Where a robot's sliding leg leaves its sleeve, the post prises at the sleeve's mouth. A reinforcement is wanted there.

- Sleeve: 40 mm square stainless tube, 2 mm wall, 4 mm outer corner radius.
- Datum: axis of the lower M8 clamp bolt, which enters the front face on its centre line. The sleeve ends 13 mm below it.
- On the side toward the wheel, a strap's lowest edge lies 13.7 mm above the datum.
- The bolt pulls 11 kN through a washer of 13.5 mm, which bears on this part.
- The post presses on the sleeve's mouth with up to 3.5 kN, sideways or fore and aft.
- Right and left legs are mirror images; one part should serve both.
- Mud and water. Ten a year.

The sleeve's 2 mm wall is thin for 3.5 kN at its open end. A U of 3.04 mm 304 sheet, welded on, brings three of its sides to 5 mm. It is open toward the wheel, so it slips on from the inner side. Alone, it would leave the fourth side at 2 mm, 3 mm less than the others, and the robot's weight presses the post against that side, since the wheel stands outboard of the post. So a plate of 40 x 24 x 3.04 mm, of the same sheet, brings it to 5 mm too. The plate comes loose, and is welded to the sleeve and between the ends of the U's legs once the U is on, but before the strap is, which would leave no room for a torch above it. The legs reach 3 mm past the sleeve, so the plate ends flush with them.

It is 24 mm high, centred on the bolt. Its edges lie 1 mm above the sleeve's mouth and 1.7 mm below the strap, so it clears both. The inner bend radius is 4 mm, like the tube's corners, so the U lies flat on its three faces, as the plate does on the fourth.

The washer has about 80 mm² on the sheet round a 9 mm hole, so 11 kN makes some 140 MPa, below the 205 MPa yield. Both legs of the U have this hole, though only the front one takes a bolt. Turned half round, the same part then fits the other leg.

The model, in CadQuery:

```python
"""Collar."""

import cadquery as cq

T = 3.04  # sheet thickness
BEND_R = 4
M8_CLEAR = 9
SLEEVE = 40
COLLAR_H = 24

side = SLEEVE / 2 + T

# U of bent sheet, open toward +X
opening = (
    cq.Workplane("XY")
    .center(T / 2, 0)
    .box(SLEEVE + T, SLEEVE, COLLAR_H)
    .edges("|Z and <X")
    .fillet(BEND_R)
)
collar = (
    cq.Workplane("XY")
    .box(2 * side, 2 * side, COLLAR_H)
    .edges("|Z and <X")
    .fillet(BEND_R + T)
    .cut(opening)
)

# the plate toward the wheel, welded in once the U is on the sleeve
plate = cq.Workplane("XY").center(side - T / 2, 0).box(T, SLEEVE, COLLAR_H)
collar = collar.union(plate)

# M8 bolt, right through both arms
bore = cq.Workplane("XZ").circle(M8_CLEAR / 2).extrude(2 * side, both=True)
collar = collar.cut(bore)

result = collar
```
